On the last joint of a robot, this hub carries the gripper's mounting plate on the reducer's output; 300 a year are needed. The output is a face 31 mm across with an 11 mm bore and six M4 threads, 8 mm deep, on a 23 mm circle from 7.5°; the plate is 40 mm across, has a 14 mm spigot 2 mm long, and is held on a 32.5 mm circle by M3 screws at 22.5°, 112.5°, 157.5° and opposite each, with a 3 mm dowel at 225°. Up to 30 Nm passes through, the length should be kept short, and the joint's zero position must be readable with a 4 mm gauge, against a notch at 0° in the wrist.

Two screw patterns have to share one short disc. The hub is 42 mm across and 6 mm thick, turned from C45, then milled and drilled.

The M4 heads sink into counterbores 7.5 mm wide and 4.1 mm deep, so the plate can lie flat over them. That leaves 1.9 mm under the heads, and an M4 × 8 screw still reaches 6.1 mm into the reducer. The six M3 threads lie 15° or 30° from the nearest M4 screw, and the thinnest wall between them is about 0.7 mm. Steel is chosen for such thin walls.

A spigot 3 mm long enters the reducer's 11 mm bore, and a 14 mm recess 2.5 mm deep takes the plate's spigot, so both centre on one axis. The dowel hole is reamed 0.02 mm under size to grip its pin. The rim stands 1 mm outside the plate and carries the gauge notch. The notch's round end is centred 2 mm inside the rim, at a radius of 19 mm, which gives the notch parallel sides 4 mm apart and still leaves 2 mm of steel to the nearest counterbore. Centred on the rim itself, the notch would be a half-round only 2 mm deep, 3.99 mm wide at the rim and narrower inside, and a square-ended 4 mm gauge couldn't enter it. The hub is blackened against rust.

CAD program (CadQuery, mm):

```python
"""Flange hub."""

import math
import cadquery as cq

PLAY = 0.04  # comes off a pilot's diameter
TIGHT = 0.02  # comes off the seat of a pin
CLEAR = {3: 3.4, 4: 4.5, 5: 5.5, 6: 6.6, 8: 9, 10: 11}
NOTCH, NOTCH_DEPTH = 4, 3  # each joint is at zero when a 4 mm gauge lies in the notches of both its links
TOOL_D = 42

# strain wave reducer CSG-14-80-2UH, crossed-roller output
OUT_PCD, OUT_SCREW, OUT_SCREWS, OUT_BORE = 23, 4, 6, 11


def polar(r, angle):
    return r * math.cos(math.radians(angle)), r * math.sin(math.radians(angle))


def pilot_radius(seat):
    return (seat - PLAY) / 2


FLANGE_HUB_T, TOOL_SPIGOT, TOOL_FIXING, TOOL_DOWEL = 6, 14, 32.5, (3, 8)
TOOL_FIXINGS = [polar(TOOL_FIXING / 2, half + angle) for half in (0, 180) for angle in (22.5, 112.5, 157.5)]
TOOL_DOWEL_AT = polar(TOOL_FIXING / 2, 225)
FLANGE_ZERO = TOOL_D / 2 - NOTCH / 2  # the notch's round end lies inside the rim, so its sides are parallel
NOTCH_LENGTH = 8
EDGE = 0.3

pilot = (
    cq.Workplane("XY")
    .circle(pilot_radius(OUT_BORE))
    .extrude(-3)
    .faces("<Z")
    .edges()
    .chamfer(EDGE)
)

hub = (
    cq.Workplane("XY")
    .circle(TOOL_D / 2)
    .extrude(FLANGE_HUB_T)
    .edges("%CIRCLE")
    .chamfer(EDGE)
    .union(pilot)
)

# recess for the tool's spigot
hub = (
    hub.faces(">Z")
    .workplane(origin=(0, 0, FLANGE_HUB_T))
    .circle(TOOL_SPIGOT / 2)
    .cutBlind(-2.5)
    .faces(">Z")
    .edges(cq.selectors.RadiusNthSelector(0))
    .chamfer(EDGE)
)

# screws to the reducer's output, then the tool's fixings and dowel
hub = (
    hub.faces(">Z")
    .workplane(origin=(0, 0, FLANGE_HUB_T))
    .polarArray(OUT_PCD / 2, 7.5, 360, OUT_SCREWS)
    .cboreHole(CLEAR[OUT_SCREW], 7.5, 4.1)
    .pushPoints(TOOL_FIXINGS)
    .hole(3)
    .pushPoints([TOOL_DOWEL_AT])
    .hole(TOOL_DOWEL[0] - TIGHT)
)

# a zero notch, from a round end out over the edge
notch = (
    cq.Workplane("XY", origin=(FLANGE_ZERO + NOTCH_LENGTH / 2, 0, FLANGE_HUB_T))
    .slot2D(NOTCH_LENGTH + NOTCH, NOTCH)
    .extrude(-NOTCH_DEPTH)
)

result = hub.cut(notch)
```
